This wheel carries a clock's hour hand and turns once in twelve hours, around the pipe of the minute hand. Levels are measured from the front plate's front face.

- The minute hand's pipe is 3.95 mm across. Its 6.5 mm shoulder ends at 5.0 mm, and the minute hand begins at 12.4 mm.
- A six-leaf pinion turns once an hour, 28 mm from the centre: module 0.7, profile shift +0.55, tips 6.1 mm across, leaves from 4 to 7 mm.
- Another wheel turns behind, up to 4.0 mm.
- The hour hand's sprung collet starts at 7.0 mm, ends at 11.9 mm, and grips a 5.55 mm pipe. It is pushed on from the front.
- The dial is a ring with a 62 mm opening; the wheel is seen through it.
- Only the hand's weight, under 1 g, loads it.

Make 50 a year.

Twelve to one from six leaves gives 72 teeth. The pitch radii add up to 25.2 + 2.1 = 27.3 mm, while the centres are 28 mm apart, so the wheel has a profile shift of +0.53 to fill the gap. It is 52.5 mm across, so all of it is seen through the dial's opening.

Wheel and pipe are one piece of brass C360, turned, bored and hobbed. That keeps the teeth true to the bore, with no joint in a wall of 0.8 mm. The 4.0 mm bore runs over 7.1 mm of the minute pipe, so a wheel only 1.5 mm thick does not wobble.

It lies from 5.05 to 6.55 mm, within the leaves and 1 mm clear of the wheel behind. An 11 mm boss brings the collet's seat out to 7.0 mm. The pipe ends 0.2 mm short of the minute hand, with a 0.5 mm lead-in that opens the collet. The disc is left solid, as it carries next to nothing.

The part in CadQuery (millimetres):

```python
"""Hour wheel. The front plate's front face lies at z = 50, and z grows toward the hands."""

from math import acos, cos, degrees, pi, radians, sin, tan
import cadquery as cq

PLAY = 0.05
LEAD_IN = 0.5


def polar(r, angle):
    return r * cos(radians(angle)), r * sin(radians(angle))


T, GAP = 5, 45
FACE = GAP + T


class Gear:
    """Involute teeth."""

    def __init__(self, module, teeth, width, shift=0):
        self.module, self.teeth, self.width, self.shift = module, teeth, width, shift
        self.backlash = round(0.06 * module, 2)
        self.r = module * teeth / 2
        self.tip = round(2 * (self.r + module * (1 + shift)), 2)
        self.root = 2 * (self.r - module * (1.25 - shift))
        self.pressure = radians(20)
        self.base = self.r * cos(self.pressure)

    def half(self, r):
        """Half the angle that a tooth takes up at that radius."""
        slope = acos(self.base / r)
        on_pitch = (pi / 2 + 2 * self.shift * tan(self.pressure)) / self.teeth - self.backlash / self.module / self.teeth
        return degrees(on_pitch + tan(self.pressure) - self.pressure - tan(slope) + slope)


HOUR = Gear(0.7, 72, 1.5, 0.53)
HOUR_AT, BOSS_AT, MINUTE_HAND_AT = (FACE + level for level in (5, 7, 12.4))
PIPE = 4
HOUR_GRIP = 5.5


def teeth(gear, level=0):
    """A full gear with a tooth along +x."""
    root, tip, pitch = gear.root / 2, gear.tip / 2, 360 / gear.teeth
    flank = [(r, gear.half(r)) for r in (root + (tip - root) * (k / 5) ** 1.5 for k in range(6))]
    foot = flank[0][1]
    outline = cq.Workplane("XY", origin=(0, 0, level)).moveTo(*polar(root, -foot))
    for k in range(gear.teeth):
        middle = k * pitch
        outline = (
            outline
            .spline([polar(r, middle - a) for r, a in flank[1:]], includeCurrent=True)
            .threePointArc(polar(tip, middle), polar(tip, middle + flank[-1][1]))
            .spline([polar(r, middle + a) for r, a in flank[-2::-1]], includeCurrent=True)
            .threePointArc(polar(root, middle + pitch / 2), polar(root, middle + pitch - foot))
        )
    return outline.close().extrude(gear.width)


wheel_top = HOUR_AT + PLAY + HOUR.width
pipe_top = MINUTE_HAND_AT - 0.2
pipe_r = (HOUR_GRIP + 0.05) / 2

# Boss and pipe, with the lead-in for the hand
pipe = (
    cq.Workplane("XZ")
    .polyline([
        (0, wheel_top),
        (11 / 2, wheel_top),
        (11 / 2, BOSS_AT),
        (pipe_r, BOSS_AT),
        (pipe_r, pipe_top - LEAD_IN),
        (pipe_r - LEAD_IN / 2, pipe_top),
        (0, pipe_top),
    ])
    .close()
    .revolve(360, (0, 0), (0, 1))
)

result = (
    teeth(HOUR, HOUR_AT + PLAY)
    .union(pipe)
    .faces(">Z")
    .workplane(origin=(0, 0, 0))
    .hole(PIPE)
)
```
